Wanted: one toothed pulley that serves both ends of the wrist-bend drive in a robot's forearm, so two per robot and 400 a year.

The belt is HTD 3M, 486 mm long and 6 mm wide, at a ratio of 1:1, with shafts 195 mm apart. Motor shaft and reducer input are both 8 mm, with a flat 0.5 mm deep. There are 10 mm along the shaft between the reducer and the forearm's cover. The motor gives 0.32 N m, 0.96 at peak, at up to 6,000 rpm, and reverses all the time. The belt must not walk off, yet must slip on sideways once both pulleys are fixed.

Belt length and centres give the teeth: (486 − 2 × 195) / 3 = 32. That makes a pitch diameter of 30.56 mm and an outside of 29.8 mm.

It is turned from 6061-T6, and the round-bottomed grooves are milled. Peak belt pull is only 0.96 / 0.0153 = 63 N, so aluminium is enough and keeps the inertia low.

There is a flange on one side only, 1 mm thick and 2 mm high. The second pulley is mounted the other way round, so the pair guides both edges and the belt still slips on. Total width is 8.5 mm.

A set screw alone would work loose under reversing torque. The bore has 0.02 mm of play for retaining compound, which sees 240 N. The shaft's flat and the bore's chamfers don't bear, which leaves 21.1 × 7.9 = 167 mm², so about 1.4 MPa. An M3 screw on the flat is the second hold.

The part in CadQuery (millimetres):

```python
"""J5 pulley."""

import math
import cadquery as cq

BELT = dict(pitch=3, line=0.38, groove=2, deep=1.2)
J5_PULLEY = dict(teeth=32, width=8.5, bore=8, screw=3)
RIM, RIM_T = 2, 1  # a pulley's flange; the two pulleys of a belt carry theirs on opposite sides
EDGE = 0.3


def pitch_d(teeth):
    return teeth * BELT["pitch"] / math.pi


def outside_d(teeth):
    return round(pitch_d(teeth) - 2 * BELT["line"], 2)


def pulley(teeth, width, bore, screw):
    """Bonded on its shaft with retaining compound, which takes the reversing torque; the set screw on the flat is a second hold."""
    outside = outside_d(teeth)
    body = (
        cq.Workplane("XY")
        .circle(outside / 2 + RIM)
        .extrude(RIM_T)
        .edges("%CIRCLE")
        .chamfer(EDGE)
        .faces(">Z")
        .workplane()
        .circle(outside / 2)
        .extrude(width - RIM_T)
        .faces(">Z")
        .edges()
        .chamfer(EDGE)
        .faces(">Z")
        .workplane()
        .hole(bore + 0.02)
        .edges(cq.selectors.RadiusNthSelector(0))
        .chamfer(EDGE)
    )

    # round-bottomed grooves
    grooves = (
        cq.Workplane("XY", origin=(0, 0, RIM_T))
        .polarArray(outside / 2 - BELT["deep"] + BELT["groove"], 0, 360, teeth)
        .slot2D(2 * BELT["groove"], BELT["groove"])
        .extrude(width)
    )

    # set screw, through one wall into the bore
    wall = (outside - bore) / 2
    set_screw = (
        cq.Workplane("YZ", origin=(outside / 2, 0, (width + RIM_T) / 2))
        .circle(screw / 2)
        .extrude(-(wall + 2))
    )
    return body.cut(grooves).cut(set_screw)


result = pulley(**J5_PULLEY)
```
